A hand-held rod hangs from this ball joint, and a small dome on top of the joint moves a dissection needle. Hand movement must come out 32 times smaller.

Datum: the ball's centre. Two seats with 90° cones hold a 14 mm ball, one from above and one from below, each with a 9.4 opening. The rod is 5 mm in diameter. It hangs straight down with its upper end at the centre, and the hand holds its tip 192 below. Above, a cup with a 60° cone sits on the dome and presses it down with 4 to 8 N. It must follow the dome sideways without play. The rod swings 3.3° every way.

The joint should move smoothly, with no stick at the start, and needs no oil. Make 60 a year.

The ratio fixes the dome: 192 / 32 = 6 above the ball's centre. I cut the ball flat at that height and let a dome of R2 rise from it, with its centre in the cut. The cup's cone touches it 1 above its centre, and as the ball tilts the contact stays on a sphere, so no play appears. The top 0.2 is taken off, clear of the contact.

The seats touch the ball at a height of 4.95 above and below the centre, so the cut at 6 stays clear of them.

Below, a 6.8 stem reaches to 13 under the centre, bored 5.1 for the rod, which is glued in over 13. At full swing the stem moves by 0.75 at its end and still clears the 9.4 opening.

Dome, ball and stem must share an axis, so they are turned from one piece of 303, then polished for a smooth start.

The model, in CadQuery:

```python
"""Pendant ball."""

import math
import cadquery as cq

BALL_D = 14
BALL_STEM = (6.8, 13)
DOME_R = 2
DOME_RISE = 6
PENDANT_D = 5

ball_r = BALL_D / 2
stem_r = BALL_STEM[0] / 2
bore_r = (PENDANT_D + 0.1) / 2
dome_flat = DOME_R - 0.2

# Half section, x outward and y up, with a drill's point at the end of the bore
ball = (
    cq.Workplane("XZ")
    .moveTo(0, bore_r / math.tan(math.radians(70)))
    .lineTo(bore_r, 0)
    .lineTo(bore_r, -BALL_STEM[1])
    .lineTo(stem_r, -BALL_STEM[1])
    .lineTo(stem_r, -math.sqrt(ball_r**2 - stem_r**2))
    .threePointArc((ball_r, 0), (math.sqrt(ball_r**2 - DOME_RISE**2), DOME_RISE))
    .lineTo(DOME_R, DOME_RISE)
    .threePointArc(
        (DOME_R * math.cos(math.radians(30)), DOME_RISE + DOME_R * math.sin(math.radians(30))),
        (math.sqrt(DOME_R**2 - dome_flat**2), DOME_RISE + dome_flat),
    )
    .lineTo(0, DOME_RISE + dome_flat)
    .close()
    .revolve(360, (0, 0, 0), (0, 1, 0))
)

result = ball
```
